This is the front upper edge of the welded frame of a deep-sea instrument lander. It carries two glass floats in their housings and takes the crane's pull.

Datum: x from mid-length, y inward from the front face, z down from the top face.

- Lifting eyes, M10, at x = ±448, y = 21. Each pulls 1.6 kN, 40° from vertical; a stiffening pad sits under each.
- Housing flanges lie on top, held by M8 at x = ±287 and ±357, y = 21.
- A pipe clamp on top takes two M6 screws at x = 0, y = 11 and 29.
- A tube clamp on the front face takes M8 at x = −369, z = 21.
- Post tops meet it at z = 40, over x = 150 to 190 and 430 to 470 on both sides. 3 mm end caps finish flush at x = ±470.
- Cross beams meet its inner face at x = ±39 to ±79.
- One side of the frame may carry 1.2 kN at each end, shared with the lower rail.
- A year in sea water, beside a magnetic sensor.
- 12 a year.

The rail needs a flat top for flanges and eyes, and a flat front for the tube clamp. An angle gives both in one stock section. Titanium grade 2 is non-magnetic, resists sea water and welds to the posts.

I take 40 × 40 × 3 mm, so the front leg ends exactly on the post tops. The length is 934 mm, which leaves room for the 3 mm caps.

With 1.2 kN at the end, shared with the rail below over the 240 mm between posts, the bending is 600 × 120 = 72 N·m. The section modulus is 1,240 mm³, so the stress is 58 MPa against a yield of 275 MPa.

The bar is sawn, and drilled only after the frame is welded, so that weld shrinkage cannot move the holes. These are clearance holes: 11 mm for the eyes, 9 mm for M8 and 6.6 mm for M6.

CAD program (CadQuery, mm):

```python
"""Front rail.

Here y runs down from the top face and z inward from the front face: the brief's y and z change places.
"""

import math
import cadquery as cq

ANGLE, ANGLE_T = 40, 3
RAIL_L = 934
UPPER_Z = 395
GAUGE = 21  # from the heel of an angle to its line of holes
BAY_X = 150  # inner faces of the four middle posts
CORNER_X = 448  # lifting eyes
HAT_X = 322
FLANGE_BOLT_PITCH = 35
CLAMP_SCREW_PITCH = 18
TUBE_SLANT = 28
TWIN_X = -BAY_X - ANGLE / 2
TWIN_Z = 268
TWIN_RAIL_AT = (UPPER_Z - GAUGE - TWIN_Z) / math.sin(math.radians(TUBE_SLANT))
TWIN_RAIL_X = TWIN_X - TWIN_RAIL_AT * math.cos(math.radians(TUBE_SLANT))
CLEAR = {4: 4.5, 5: 5.5, 6: 6.6, 8: 9, 10: 11}

HAT_BOLT_X = [side * HAT_X + step for side in (-1, 1) for step in (-FLANGE_BOLT_PITCH, FLANGE_BOLT_PITCH)]
CLAMP_STEPS = (-CLAMP_SCREW_PITCH / 2, CLAMP_SCREW_PITCH / 2)
RAIL_TOP_HOLES = [(x, GAUGE, CLEAR[10]) for x in (-CORNER_X, CORNER_X)] + [(x, GAUGE, CLEAR[8]) for x in HAT_BOLT_X]
RAIL_TOP_HOLES += [(0, ANGLE / 2 + step, CLEAR[6]) for step in CLAMP_STEPS]
FRONT_RAIL_SIDE_HOLES = [(TWIN_RAIL_X, GAUGE, CLEAR[8])]
length = RAIL_L
top = RAIL_TOP_HOLES
side = FRONT_RAIL_SIDE_HOLES

bar = (
    cq.Workplane("YZ")
    .polyline([(0, 0), (ANGLE, 0), (ANGLE, ANGLE_T), (ANGLE_T, ANGLE_T), (ANGLE_T, ANGLE), (0, ANGLE)])
    .close()
    .extrude(length / 2, both=True)
)
for along, out, diameter in top:
    bar = bar.cut(cq.Workplane("XZ").center(along, out).circle(diameter / 2).extrude(-ANGLE_T))
for along, out, diameter in side:
    bar = bar.cut(cq.Workplane("XY").center(along, out).circle(diameter / 2).extrude(ANGLE_T))

result = bar
```
